Four spacers hold apart the two end plates of a vacuum chamber, so that the glass tube between them carries no load.

- The plates' facing sides are 327 mm apart and must stay parallel; the glass has only 0.5 mm of play at each end.
- The spacers lie parallel to the tube, at the corners of a 110 mm square about its axis.
- At each end an M5 × 20 screw comes through the plate, which is 10 mm thick.
- The air pushes the plates together with 390 N in all.
- A shield wall runs 8 mm from each spacer's axis.
- Warm, dry air; no coating that could flake near the glass.
- 320 a year.

Equal length matters more here than strength. Each rod is bright stainless bar, faced to 327 and tapped at both ends; passivated, it needs no coating.

Its share of the load is 390 / 4 = 97 N. A diameter of 10 leaves 2.5 mm of wall round the M5 thread and 3 mm of air to the shield. At the tapped ends the section is 59 mm², so the stress is under 2 MPa. Buckling would take π² × 193,000 × 491 / 327² = 8,700 N.

The screws enter by 10 mm, and the threads are 11 deep with the core hole running on beyond. A 0.5 chamfer keeps burrs off the end faces, which set the plates parallel.

The part in FreeCAD (millimetres):

```python
"""Tie rod."""

import FreeCAD as App
import Part
from FreeCAD import Vector

DOWN = Vector(0, 0, -1)
UP = Vector(0, 0, 1)
PITCH = {2: 0.4, 2.5: 0.45, 3: 0.5, 4: 0.7, 5: 0.8, 6: 1, 8: 1.25}  # ISO coarse threads
EDGE, CORE_PITCHES = 0.5, 3  # chamfer on turned ends; how much deeper a core hole is than its thread
STAND_T = 10
FRONT_STAND_Y = 38
FLANGE_T = 28
FLANGE_Y = FRONT_STAND_Y + STAND_T
QUARTZ_L = 334
QUARTZ_PLAY = 0.5
SOCKET_DEPTH = 14
CUSHION_T = 1
QUARTZ_Y = FLANGE_Y + FLANGE_T - SOCKET_DEPTH + CUSHION_T + QUARTZ_PLAY
BLOCK_Y = QUARTZ_Y + QUARTZ_L + QUARTZ_PLAY + CUSHION_T - SOCKET_DEPTH
REAR_STAND_Y = BLOCK_Y - STAND_T
TIE_D = 10
TIE_L = REAR_STAND_Y - FLANGE_Y
CHAMBER_THREAD = 11


def chamfered_bar(d, length):
    bar = Part.makeCylinder(d / 2, length)
    rims = [e for e in bar.Edges if isinstance(e.Curve, Part.Circle)]
    return bar.makeChamfer(EDGE, rims)


def drill(shape, seats, d, depth):
    """Holes from the seats, each a point and the way out of the piece."""
    holes = [Part.makeCylinder(d / 2, depth, point - way * depth, way) for point, way in seats]
    return shape.cut(holes)


def tap(shape, seats, d, depth):
    """Blind threads, with their deeper core holes."""
    pitch = PITCH[d]
    shape = drill(shape, seats, round(d - pitch, 1), depth + CORE_PITCHES * pitch)
    return drill(shape, seats, d, depth)


rod = chamfered_bar(TIE_D, TIE_L)
rod = tap(rod, [(Vector(0, 0, 0), DOWN), (Vector(0, 0, TIE_L), UP)], 5, CHAMBER_THREAD)

result = rod
Part.show(result)
```
